This is the lowest structural piece of a 225 mm quadcopter frame: the arms are clamped on it and an upright cage stands on it. Origin at the frame's centre, x across, y toward the tail, in mm.

- Four arms, 11.5 wide, lie on top at 40° to the x axis. Their M3 screws stand on squares of 20 and 30.5 round the origin.
- A second pair of the same M3 squares, for radio boards, is centred at y = 44.5.
- Six soft fasteners pass through at x = ±12.05 and y = −65, −31.5 and 71. Their necks are 4.5 across by 5.7 along.
- Beside each, a cage leg stands on the plate from x = 14.5 to 16.5, within 3.5 of the same y.
- Each motor lifts with 16 N, 112.5 from the centre. A thumb may push the tail with 45 N at y = 71.
- Light and cheap; 300 a year.

Everything here is a pattern of holes in one plane, so it is a routed sheet: 2 mm glass-epoxy laminate (G10 or FR-4), chosen for the strength that the tail needs.

The plate runs from y = −70 to 76, which carries the end legs with material beyond them. It is 35 mm wide where legs stand and 30 mm at the waists between. Four lobes follow the arms to about 32 mm from the centre and support them outside the outer screws. Beside the rear 30.5 mm holes the edge swells outward; at 17.5 mm half width only 0.65 mm would remain there.

The fastener slots are 4.6 × 5.8 mm, 0.1 mm over the necks. Three windows and three pairs of slots open the middle.

The tail is the weak place. At y = 29 about 22.7 mm of width is left between holes and window, and the 45 N push gives about 125 MPa. Phenolic sheet breaks in bending at roughly 100 to 135 MPa, depending on its grade, so a tail of it would have no margin and might snap under the thumb. Glass-epoxy breaks at about 340 MPa and bears 2.7 times the push, with the same outline and thickness, for over a third more weight and a higher price.

The part in build123d (millimetres):

```python
"""Base plate. Lies under the arms. The cage stands on it, held down by six connectors."""

import math
from build123d import *

ARM_ANGLE = 40  # from the cross axis
BOARD_SQUARES = (20, 30.5)  # M3 flight-stack patterns
M3_HOLE = 3.2
PLATE_T = 2  # glass-epoxy laminate, G10 or FR-4; phenolic might snap at the tail
ARM_W = 11.5
LOBE_SHORT = 32.5
CAGE_W = 29
MOUNT_YS = (-65, -31.5, 71)
SIDE_PLAY = 0.2
EYE_W = 4.5
EYE_EDGE = 0.9
NECK_L = 5.7
NECK_PLAY = 0.1
MOUNT_X = (CAGE_W - EYE_W) / 2 - SIDE_PLAY
BASE_HALF, BASE_WAIST = 17.5, 15
BASE_FLANK = [(BASE_WAIST, 2.3, 1.5), (BASE_HALF, 4.6, 1.2)]
REAR_STACK_Y = 44.5
BASE_FRONT, BASE_BACK = -70, 76
BASE_NOSE = [(6, -66.3, 1.5), (9, BASE_FRONT, 2), (BASE_HALF, BASE_FRONT, 3.5), (BASE_HALF, -61, 2), (BASE_WAIST, -58.5, 1.5),
             (BASE_WAIST, -43.5, 1.5), (BASE_HALF, -41, 1.5), (BASE_HALF, -27, 2)]
BASE_HIP = [(19, 28.7, 3), (BASE_HALF, 32, 1.5)]  # leaves an edge round the rear board's front holes
BASE_TAIL = [(BASE_HALF, 37.5, 1.5), (BASE_WAIST, 39.7, 1.5), (BASE_WAIST, 50, 1.5), (BASE_HALF, 52.3, 1.5), (BASE_HALF, 57, 1.5),
             (18.7, 59.7, 3), (BASE_HALF, 62.4, 1.5), (BASE_HALF, BASE_BACK, 3.5)]
BASE_END = [(9, BASE_BACK, 2), (6, 72.3, 1.5)]  # notched like the nose
BASE_WINDOWS = [
    [(6.3, -25, 1), (6.3, -21, 1), (3.5, -17, 1)],
    [(0, 29.5, 1), (2.3, 27, 0.9), (4.2, 27, 0.9), (4.2, 30, 1), (3.2, 31.2, 1), (3.2, 37.5, 1), (1.3, 39.5, 1), (1.3, 42, 1)],
    [(1.3, 47.5, 1), (1.3, 50, 1), (3.2, 51.7, 1), (3.2, 57.3, 1), (4.2, 58.5, 1), (4.2, 61, 1), (3.2, 62.2, 1), (3.2, 64.5, 1)],
]
BASE_SLOTS = [((6.8, REAR_STACK_Y - 2), (6.8, REAR_STACK_Y + 2), 3), ((4.7, -47.3), (6.2, -43), 4), ((4.3, -52.8), (7, -58.3), 3)]  # two centres, width


def outline(corners):
    """A face from corners (x, y, radius)."""
    with BuildSketch(mode=Mode.PRIVATE) as sketch:
        points = [c[:2] for c in corners]
        turn = sum(a[0] * b[1] - b[0] * a[1] for a, b in zip(points, points[1:] + points[:1]))
        Polygon(*(points if turn > 0 else points[::-1]), align=None)
        for x, y, radius in corners:
            if radius:
                fillet(sketch.vertices().sort_by_distance((x, y, 0))[0], radius)
    return sketch.sketch


def both_sides(half):
    """Half an outline, completed about x = 0."""
    return half + [(-x, y, r) for x, y, r in reversed(half) if x]


def both_ends(half):
    """Half an outline, completed about y = 0."""
    return half + [(x, -y, r) for x, y, r in reversed(half) if y]


def turned(x, y, degrees):
    c, s = math.cos(math.radians(degrees)), math.sin(math.radians(degrees))
    return x * c - y * s, x * s + y * c


def square(pitch, y=0):
    return [(i * pitch / 2, y + j * pitch / 2) for i in (1, -1) for j in (1, -1)]


def lobe_out(from_x):
    """Corners of a rear left lobe, out along the arm's front edge from x = from_x."""
    c, s = turned(1, 0, ARM_ANGLE)
    return [(*turned(along, -ARM_W / 2, ARM_ANGLE), r) for along, r in (((from_x - s * ARM_W / 2) / c, 1.5), (LOBE_SHORT, 1))]


quarter = BASE_FLANK + lobe_out(BASE_HALF)
flank = both_ends(quarter[::-1])[::-1]
with BuildPart() as plate:
    with BuildSketch():
        add(outline(both_sides(BASE_NOSE + flank + BASE_HIP + BASE_TAIL + BASE_END)))
        for window in BASE_WINDOWS:
            add(outline(both_sides(window)), mode=Mode.SUBTRACT)
        with Locations([at for p in BOARD_SQUARES for y in (0, REAR_STACK_Y) for at in square(p, y)]):
            Circle(M3_HOLE / 2, mode=Mode.SUBTRACT)
        with Locations([(side * MOUNT_X, y) for side in (1, -1) for y in MOUNT_YS]):
            RectangleRounded(EYE_W + NECK_PLAY, NECK_L + NECK_PLAY, EYE_EDGE, mode=Mode.SUBTRACT)
        for (x0, y0), (x1, y1), width in BASE_SLOTS:
            for side in (1, -1):
                SlotCenterPoint((side * (x0 + x1) / 2, (y0 + y1) / 2), (side * x1, y1), width, mode=Mode.SUBTRACT)
    extrude(amount=PLATE_T)

result = plate.part
```
